This housing of an air gripper works in grit and oil mist at 0.1 to 0.7 MPa; 10,000 a year. Depths run from the rear face. On the axis sit a 26 mm centring boss (to 3 mm), a DIN 472 ring, 26 × 1.2 mm, that holds a 25.9 mm cap (4.7 to 11 mm), and a 24.85 mm piston (11.5 to 28.2 mm), its lip seal made for a 25 mm bore, with a 13.9 mm rod forward. A 14 × 18 × 2.8 mm lip seal wipes the rod, and a 4 × 11.8 mm roller lies across it for the levers, its centre 47.1 to 54.3 mm deep. Two 6 mm levers turn on 4.97 mm cross shafts at 50.7 mm, 16 mm either side. A finger guide, 63 × 33.2 mm, seats on the front face at 60.5 mm with four M4 screws at (±22, ±12.7) and two 3 mm pins at (±27.75, 0), and a rubber cover grips the rim behind it. The host uses M6 screws: rear at (20, −11) and (−20, 11), with a 4 mm pin at (−21.8, −10); broad faces at ±18, 30 mm deep, where M5 bolts also pass right through; one narrow side at ±11, 36.5 mm deep. M5 air fittings and 4 mm switches must fit.

The brief asks for a pressure-tight bore, a bearing for the rod and many threads in one light block. I machine it from a slice of extruded 6061-T6 bar, which is free of casting pores. Hard anodising and polishing give the bore and rod hole a running surface.

- The block is 52 × 33.6 mm. It widens to 63 mm only for the last 7.4 mm, where the guide needs the length.
- A 48 × 6.3 mm pocket, 17.5 mm deep, holds both levers with 0.3 mm of side play.
- The switches lie in keyhole slots beside the bore. The wall between a slot and the cap's 26 mm seat is 1.5 mm, and 0.7 × 13 / 1.5 gives 6 MPa.
- A 20° cone leads the piston's seal into the bore.
- The broad-face M6 holes are drilled 5.1 mm right through, so M5 bolts can pass.
- A groove 1 mm deep and 2 mm wide round the flange holds the cover.

The model, in build123d:

```python
"""Body. Origin: the middle of the rear face; the fingers lie toward -z."""

import functools
from math import radians, tan
from build123d import *

BORE = 25
PIVOT_X, PIVOT_DEPTH = 16, 50.7
PITCH = {2: 0.4, 4: 0.7, 5: 0.8, 6: 1.0}  # ISO 261 coarse threads
CORE = {2: 1.6, 4: 3.3, 5: 4.2, 6: 5.1}  # their tap drills; 5.1 also passes an M5 bolt
DRILL_POINT = 140
EDGE = 0.3  # edge break and lead-in
BODY_W, BODY_T = 52, 33.6
BODY_L = 60.5  # ends under the cover
FLANGE_W, FLANGE_DEPTH, FLANGE_R = 63, 53.1, 0.6
BEAD_DEPTH, BEAD_H, BEAD_IN, BEAD_R = 55, 2, 1, 1.5  # groove for the cover's bead
MOUNT_M, MOUNT_SINK = 6, 6.8
TAP_LEAD = 1.5 * PITCH[MOUNT_M]  # tapped past the 12, 12 and 10 of bolt that the faces take
REAR_HOLES, REAR_THREAD = [(20, -11), (-20, 11)], 12 + TAP_LEAD
FACE_HOLE_X, FACE_HOLE_DEPTH, FACE_THREAD = 18, 30, 12 + TAP_LEAD
SIDE_HOLE_Y, SIDE_HOLE_DEPTH, SIDE_THREAD = 11, 36.5, 10 + TAP_LEAD
MOUNT_RUN_OUT = 1.6  # drilled past the thread
PIN_HOLE_AT, PIN_HOLE_D, PIN_HOLE_L, PIN_HOLE_SINK = (-21.8, -10), 4, 4, 4.6  # takes an ISO 2338 pin of 4
SWITCH_X, SWITCH_Y, SWITCH_D, SWITCH_SINK = 9.6, 13.5, 4.2, 5  # C-slot for round 4 mm cylinder switches
SWITCH_END, SWITCH_BORE_L = 36.5, 38.3  # centre of the slot's round end; length of its round part
SWITCH_NECK, SWITCH_STEP_W, SWITCH_STEP_H, SWITCH_EDGE = 3, 4.6, 0.8, 0.2
PORT_M, PORT_THREAD, PORT_DRILL, PORT_SINK = 5, 5.2, 6.5, 5.6  # M5 x 0.8 air ports, ISO 16030
PORTS = {"open": (9.5, 9.5), "close": (-9.5, 24)}  # y and depth, on the far narrow side
AIRWAY_D, AIRWAY_L = 1.6, 19.5  # from each port into its chamber
RECESS_D, RECESS_L = 26, 3.5  # centring recess 26 H9
RING_GROOVE_D = 27.2
RING_GROOVE_W = 1.3
GASKET_LEAD = (0.3, 0.5)  # leads the cap's gasket over the far edge of the ring groove
CAP_SEAT_DEPTH, BORE_DEPTH = 10.7, 28.2  # the opening airway ends in the cap's seat, which the piston seal passes untouched
SEAL_LEAD = 20  # angle of the cones that lead the seals into the bore and onto the rod, ISO 3601-2
ROD_HOLE, ROD_ROOM_D, ROD_ROOM_DEPTH = 14, 16, 41  # the rod's bearing, and the room ahead whose wall keeps the roller captive
SEAL_GROOVE_W = 3
ROD_GROOVE_D, ROD_GROOVE_DEPTH = 18, 30.2
POCKET_L, POCKET_W, POCKET_H = 48, 6.3, 17.5  # lever pocket
SHAFT_HOLE, SHAFT_SINKS = 5, {-1: 6.6, 1: 5.6}  # the wider lead-in is on the -y side, where the shafts go in
SCREW_M, SCREW_SINK = 4, 4.6
SET_SCREWS = [(PIVOT_X, -8.5), (-PIVOT_X, 8.5)]
SET_THREAD = 8.5
GUIDE_SCREW_X = 22
GUIDE_SCREW_Y = 12.7
GUIDE_THREAD = 7.5
GUIDE_DRILL = 9.6
DOWEL_D = 3
DOWEL_HOLE_L = 3.5
DOWEL_EASY = 3.04
REAM_STOCK, REAM_RUN_OUT = 0.2, 1  # a blind reamed hole is drilled this much smaller and deeper
ROD_LEAD = 0.6
COLLAR_W = 65.6
COLLAR_T = 36.2
SIDES = (1, -1)
BORE_LEAD_L, ROD_LEAD_L = (rise / tan(radians(SEAL_LEAD)) for rise in ((RECESS_D - BORE) / 2, ROD_LEAD))
DOWEL_X = (POCKET_L + FLANGE_W) / 4  # midway between the lever pocket and the flange's end
DOWELS = [(i * DOWEL_X, 0) for i in SIDES]
GUIDE_SCREWS = [(i * GUIDE_SCREW_X, j * GUIDE_SCREW_Y) for i in SIDES for j in SIDES]
SWITCHES = [(i * SWITCH_X, j * SWITCH_Y) for i in SIDES for j in SIDES]
SET_DRILL = BODY_L - PIVOT_DEPTH
DOWN = (Align.CENTER, Align.CENTER, Align.MAX)


def point_length(d):
    """Length of a drill's point."""
    return d / 2 / tan(radians(DRILL_POINT / 2))


def pilot(d):
    """The stock drill that goes ahead of a reamer."""
    return round(d - REAM_STOCK, 1)


@functools.cache
def hole(d, depth, sink, drill=0, drill_depth=0):
    """A countersunk hole down from z = 0; a smaller drill may go on past it."""
    with BuildPart() as tool:
        Cylinder(d / 2, depth, align=DOWN)
        Cone(d / 2, sink / 2, (sink - d) / 2, align=DOWN)
        if drill:
            add(drilling(drill, drill_depth))
    return tool.part


@functools.cache
def drilling(d, depth):
    """What a twist drill leaves, down from z = 0."""
    with BuildPart() as tool:
        with BuildSketch(Plane.XZ):
            Polygon((0, 0), (0, -depth - point_length(d)), (d / 2, -depth), (d / 2, 0), align=None)
        revolve(axis=Axis.Z)
    return tool.part


def on_face(origin, normal):
    """The place of a hole that enters a face with this outward normal."""
    return Plane(origin, z_dir=normal).location


@functools.cache
def switch_mouth():
    """Neck, step and edge break of a switch slot: along x, down from z = 0."""
    with BuildPart() as tool:
        for width, depth, taper in ((SWITCH_NECK, BODY_T / 2 - SWITCH_Y, 0), (SWITCH_STEP_W, SWITCH_STEP_H, 0),
                                    (SWITCH_STEP_W + 2 * SWITCH_EDGE, SWITCH_STEP_H, 45)):
            with BuildSketch():
                SlotCenterToCenter(2 * SWITCH_END, width)
            extrude(amount=depth, dir=(0, 0, -1), taper=taper)
    return tool.part


front = Plane.XY.offset(-BODY_L)
with BuildPart() as body:
    # Block and flange
    Box(BODY_W, BODY_T, FLANGE_DEPTH, align=DOWN)
    chamfer(body.edges().filter_by(Axis.Z) + body.edges().group_by(Axis.Z)[-1], EDGE)
    with BuildSketch(front):
        RectangleRounded(FLANGE_W, BODY_T, FLANGE_R)
    extrude(amount=BODY_L - FLANGE_DEPTH)
    chamfer(body.edges().group_by(Axis.Z)[0], EDGE)
    with BuildSketch(Plane.XY.offset(-BEAD_DEPTH)):
        Rectangle(COLLAR_W, COLLAR_T)
        RectangleRounded(FLANGE_W - 2 * BEAD_IN, BODY_T - 2 * BEAD_IN, BEAD_R, mode=Mode.SUBTRACT)
    extrude(amount=-BEAD_H, mode=Mode.SUBTRACT)
    with BuildSketch(Plane.XZ):  # break the flange's two free edges
        with Locations(*[(i * FLANGE_W / 2, -FLANGE_DEPTH) for i in SIDES]):
            RegularPolygon(EDGE, 4)
    extrude(amount=BODY_T, both=True, mode=Mode.SUBTRACT)

    # Recess, ring groove, cap seat, bore, rod bearing with its seal groove, and rod room
    with BuildSketch(Plane.XZ):
        with BuildLine():
            Polyline(
                (0, 0), (RECESS_D / 2 + EDGE, 0), (RECESS_D / 2, -EDGE),
                (RECESS_D / 2, -RECESS_L), (RING_GROOVE_D / 2, -RECESS_L),
                (RING_GROOVE_D / 2, -RECESS_L - RING_GROOVE_W), (RECESS_D / 2 + GASKET_LEAD[0], -RECESS_L - RING_GROOVE_W),
                (RECESS_D / 2, -RECESS_L - RING_GROOVE_W - GASKET_LEAD[1]),
                (RECESS_D / 2, -CAP_SEAT_DEPTH), (BORE / 2, -CAP_SEAT_DEPTH - BORE_LEAD_L),
                (BORE / 2, -BORE_DEPTH), (ROD_HOLE / 2 + EDGE, -BORE_DEPTH), (ROD_HOLE / 2, -BORE_DEPTH - EDGE),
                (ROD_HOLE / 2, -ROD_GROOVE_DEPTH), (ROD_GROOVE_D / 2, -ROD_GROOVE_DEPTH),
                (ROD_GROOVE_D / 2, -ROD_GROOVE_DEPTH - SEAL_GROOVE_W), (ROD_HOLE / 2, -ROD_GROOVE_DEPTH - SEAL_GROOVE_W),
                (ROD_HOLE / 2, -ROD_ROOM_DEPTH), (ROD_ROOM_D / 2, -ROD_ROOM_DEPTH),
                (ROD_ROOM_D / 2, -BODY_L), (0, -BODY_L), close=True)
        make_face()
    revolve(axis=Axis.Z, mode=Mode.SUBTRACT)

    # Lever pocket
    with BuildSketch(front):
        SlotOverall(POCKET_L, POCKET_W)
    extrude(amount=POCKET_H, mode=Mode.SUBTRACT)
    chamfer(body.faces().sort_by(Axis.Z)[0].inner_wires()[0].edges(), EDGE)

    # Rear face: mounting threads, pin hole, and the round part of the switch slots
    with Locations(*REAR_HOLES):
        add(hole(MOUNT_M, REAR_THREAD, MOUNT_SINK, CORE[MOUNT_M], REAR_THREAD + MOUNT_RUN_OUT), mode=Mode.SUBTRACT)
    with Locations(PIN_HOLE_AT):
        add(hole(PIN_HOLE_D, PIN_HOLE_L, PIN_HOLE_SINK, pilot(PIN_HOLE_D), PIN_HOLE_L + REAM_RUN_OUT), mode=Mode.SUBTRACT)
    with Locations(*SWITCHES):
        add(hole(SWITCH_D, SWITCH_BORE_L, SWITCH_SINK, SWITCH_D, SWITCH_BORE_L), mode=Mode.SUBTRACT)

    # Broad faces: mouths of the switch slots, mounting threads, and the holes of the lever shafts
    for side in SIDES:
        y, out = side * BODY_T / 2, (0, side, 0)
        with Locations(*[Plane((i * SWITCH_X, y, 0), x_dir=(0, 0, 1), z_dir=out).location for i in SIDES]):
            add(switch_mouth(), mode=Mode.SUBTRACT)
        with Locations(*[on_face((i * FACE_HOLE_X, y, -FACE_HOLE_DEPTH), out) for i in SIDES]):
            add(hole(MOUNT_M, FACE_THREAD, MOUNT_SINK, CORE[MOUNT_M], BODY_T), mode=Mode.SUBTRACT)
        with Locations(*[on_face((i * PIVOT_X, y, -PIVOT_DEPTH), out) for i in SIDES]):
            add(hole(SHAFT_HOLE, BODY_T / 2, SHAFT_SINKS[side]), mode=Mode.SUBTRACT)

    # Narrow sides: mounting threads on one, air ports on the other
    with Locations(*[on_face((-BODY_W / 2, j * SIDE_HOLE_Y, -SIDE_HOLE_DEPTH), (-1, 0, 0)) for j in SIDES]):
        add(hole(MOUNT_M, SIDE_THREAD, MOUNT_SINK, CORE[MOUNT_M], SIDE_THREAD + MOUNT_RUN_OUT), mode=Mode.SUBTRACT)
    with Locations(*[on_face((BODY_W / 2, y, -depth), (1, 0, 0)) for y, depth in PORTS.values()]):
        add(hole(PORT_M, PORT_THREAD, PORT_SINK, CORE[PORT_M], PORT_DRILL), mode=Mode.SUBTRACT)
        add(drilling(AIRWAY_D, AIRWAY_L), mode=Mode.SUBTRACT)

    # Front face: guide screws, set screws and dowels
    for places, tool in (
            (GUIDE_SCREWS, hole(SCREW_M, GUIDE_THREAD, SCREW_SINK, CORE[SCREW_M], GUIDE_DRILL)),
            (SET_SCREWS, hole(SCREW_M, SET_THREAD, SCREW_SINK, CORE[SCREW_M], SET_DRILL)),
            (DOWELS, hole(DOWEL_EASY, DOWEL_HOLE_L, DOWEL_D + 2 * EDGE, pilot(DOWEL_D), DOWEL_HOLE_L + REAM_RUN_OUT))):
        with Locations(*[on_face((x, y, -BODY_L), (0, 0, -1)) for x, y in places]):
            add(tool, mode=Mode.SUBTRACT)

result = body.part
```
